A 0.9 kg battery is strapped on the flat top plate of a quadcopter and must not slide or chafe. Make the layer between them.

From the aircraft's centre, x forward, left half given and right half alike: the plate is 13.2 mm wide from x = 29 to −20, has an ear out to 22.5 at x = −27, then narrows from 17 at x = −34 to 10 at −69. Flush screw heads lie in countersinks 6.4 mm across at (36, 10) and (−27, 18) and must stay reachable.

The plate's triangular openings should stay open:

- (2.2, 1.8), (12, 1.8), (2.2, 10.3)
- (6.5, 10), (24.3, 10), (15.4, 2.2)
- (18.8, 1.8), (37.3, 1.8), (28.2, 10)

All three repeat behind the centre with x reversed. One more lies on the centre line from x = −40.5 to −64, reaching up to 6.5 to each side of it.

The pack presses with up to 66 N. Outdoors; 3,000 yearly.

Grip and weather resistance call for rubber. EPDM stands sun and ozone, and self-adhesive strip goes straight onto the plate. At 1.5 mm it cushions the pack without raising it much. A steel-rule die cuts outline and openings in one stroke.

The pad runs from x = 28 to −69, so it supports the pack over 97 mm. Ten openings match the plate's, with ribs of 2.5 mm or more between neighbouring triangles, wide enough to cut and to stick down. At the front the pad forks round the foremost pair of openings, and at the rear round the long one, rather than closing thin loops about them. Its front edge laps 0.5 to 0.9 mm over that pair, which leaves them about nine tenths open, and towards the tail its outline stands up to 0.3 mm past the plate's. The lap misses the need for open triangles: in `PAD_EDGE`, (18.3, 0) must become (16.7, 0) and (28, 9.2) become (28, 9.9), on both sides alike. That sets the pad's edge along theirs and still leaves a 2.5 mm rib behind it.

A notch on each side passes the screw at (−27, ±18) and leaves about 0.8 mm round its countersink; the front pair lies beyond the pad. So the top plate can be unscrewed with the pad in place. Over roughly 1,500 mm² of rubber, 66 N is only about 0.04 MPa.

CAD program (FreeCAD, mm):

```python
"""Battery pad."""

import math
import FreeCAD as App
import Part
from FreeCAD import Vector

PAD_T = 1.5
WINDOW_R = 0.8
PAD_CORNER_R = 0.6
LATTICE = [[(2.2, 1.8), (12, 1.8), (2.2, 10.3)], [(6.5, 10), (24.3, 10), (15.4, 2.2)], [(18.8, 1.8), (37.3, 1.8), (28.2, 10)]]  # front left; mirrored both ways
PAD_EDGE = [(18.3, 0), (28, 9.2), (28, 13.2), (-21, 13.2), (-23, 15.5), (-27, 13.6), (-31, 15.5), (-34, 16.5), (-69, 10.3), (-65, 5.5), (-44, 8.2), (-39.3, 1.5)]


def whole(half):
    """The corners of a figure that is symmetric about X, from those of its left half."""
    return [*half, *[(x, -y) for x, y in reversed(half) if y]]


def figure(corners, radius):
    """A polygon with rounded corners, as a face."""
    points = [Vector(x, y, 0) for x, y in corners]
    arcs = []
    for before, at, after in zip([points[-1], *points], points, [*points[1:], points[0]]):
        back, on = (before - at).normalize(), (after - at).normalize()
        half = math.acos(back.dot(on)) / 2
        start = at + back * (radius / math.tan(half))
        middle = at + (back + on).normalize() * (radius / math.sin(half) - radius)
        end = at + on * (radius / math.tan(half))
        arcs.append((start, middle, end))
    edges = []
    for a, b in zip(arcs, [*arcs[1:], arcs[0]]):
        edges.append(Part.Arc(*a).toShape())
        edges.append(Part.LineSegment(a[2], b[0]).toShape())
    return Part.Face(Part.Wire(edges))


def in_pairs(windows, ahead=1):
    """Each window on the left and on the right; ahead = -1 mirrors them into the rear half."""
    return [[(x * ahead, y * side) for x, y in window] for window in windows for side in (1, -1)]


PAD_WINDOWS = in_pairs(LATTICE, -1) + in_pairs(LATTICE[:2])

pad = figure(whole(PAD_EDGE), PAD_CORNER_R).extrude(Vector(0, 0, PAD_T))
windows = [figure(window, WINDOW_R).extrude(Vector(0, 0, PAD_T)) for window in PAD_WINDOWS]

result = pad.cut(windows)
Part.show(result)
```
